Design the plate that joins a palletizer's wrist to its bag claw. Origin on the wrist's axis.

Above: a hub with an 85 mm face, a 45 mm centring spigot 5 mm long, six M8 threads on a 62 mm circle (first at 30°) and a 5 mm dowel on a 76 mm circle at 18°, which fixes the claw's angle.

Below: two 80 x 80 mm slotted profiles, running along y, centred on x ±200. Their slots for M8 T-nuts lie 20 mm to each side of those centres. An air valve hangs between them on M4 screws at x 105, y ±22.

About 200 kg hangs underneath with a bag in the claw. When the machine's swing hits its stop, that adds a tipping moment of roughly 1 kNm, in any direction. Every kilogram here rides at the end of a 2.5 m arm. 100 a year.

Weight at the arm's end argues for aluminium. At 480 x 345 x 12 mm the plate weighs 5.3 kg in 6061-T6; the same plate in steel would be over 15.

In a stop, one profile pulls with about 3.3 kN: half the hanging weight plus 1 kNm/0.44 m between the screw rows. From the hub's edge to those screws is 177 mm, so the plate sees 580 Nm/(345 x 12²/6) = 70 MPa on average over its width. Even three times that beside the hub would be under yield.

The length ends flush with the profiles' outer sides. Each profile is held in its outer slot only, by four screws at y ±52 and ±156: eight in all, in 9 mm holes.

The blank is laser-cut and dressed round the rim. The screw holes are drilled in a jig. The 45 mm centre hole is bored, because it centres the claw, and has a small lead-in on top for the spigot.

The part in build123d (millimetres):

```python
"""Claw plate."""

import math
from functools import cache
from build123d import *

CUT = Mode.SUBTRACT
PLAY = 0.05  # the dowel's hole is so much wider than the dowel
LEAD_IN = 0.5
CLEAR = {3: 3.4, 4: 4.5, 5: 5.5, 6: 6.6, 8: 9, 10: 11, 12: 13.5, 16: 17.5}


def on_circle(d, count, start=0, centre=(0, 0)):
    turns = [math.radians(start + 360 * k / count) for k in range(count)]
    return [(centre[0] + d / 2 * math.cos(a), centre[1] + d / 2 * math.sin(a)) for a in turns]


def grid(us, vs):
    return [(u, v) for u in us for v in vs]


def pair(half, middle=0):
    return (middle - half, middle + half)


HUB_PILOT = 45
TOOL_BOLTS = on_circle(62, 6, 30)
TOOL_DOWEL = on_circle(76, 1, 18)
DOWEL_D = 5
CLAW_L, CLAW_W, CLAW_T = 480, 345, 12
PROFILE_X = 200
PROFILE_SLOT = 20
CLAW_SCREWS = grid(pair(PROFILE_X + PROFILE_SLOT), (-156, -52, 52, 156))
VALVE = (105, 0)
VALVE_SCREWS = grid((0,), pair(22))


def circles(points, d, mode=CUT):
    with Locations(*points):
        Circle(d / 2, mode=mode)


def lead_in(part, d, z):
    chamfer([e for e in part.edges().filter_by(GeomType.CIRCLE) if abs(e.radius - d / 2) < 0.01 and abs(e.arc_center.Z - z) < 0.01], LEAD_IN)


@cache
def make_claw_plate():
    with BuildPart() as p:
        with BuildSketch():
            RectangleRounded(CLAW_L, CLAW_W, 5)
            Circle(HUB_PILOT / 2, mode=CUT)
            circles(TOOL_BOLTS + CLAW_SCREWS, CLEAR[8])
            circles(TOOL_DOWEL, DOWEL_D + PLAY)
            with Locations(VALVE):
                circles(VALVE_SCREWS, 4)
        extrude(amount=CLAW_T)
        lead_in(p, HUB_PILOT, CLAW_T)
    return p.part


result = make_claw_plate()
```
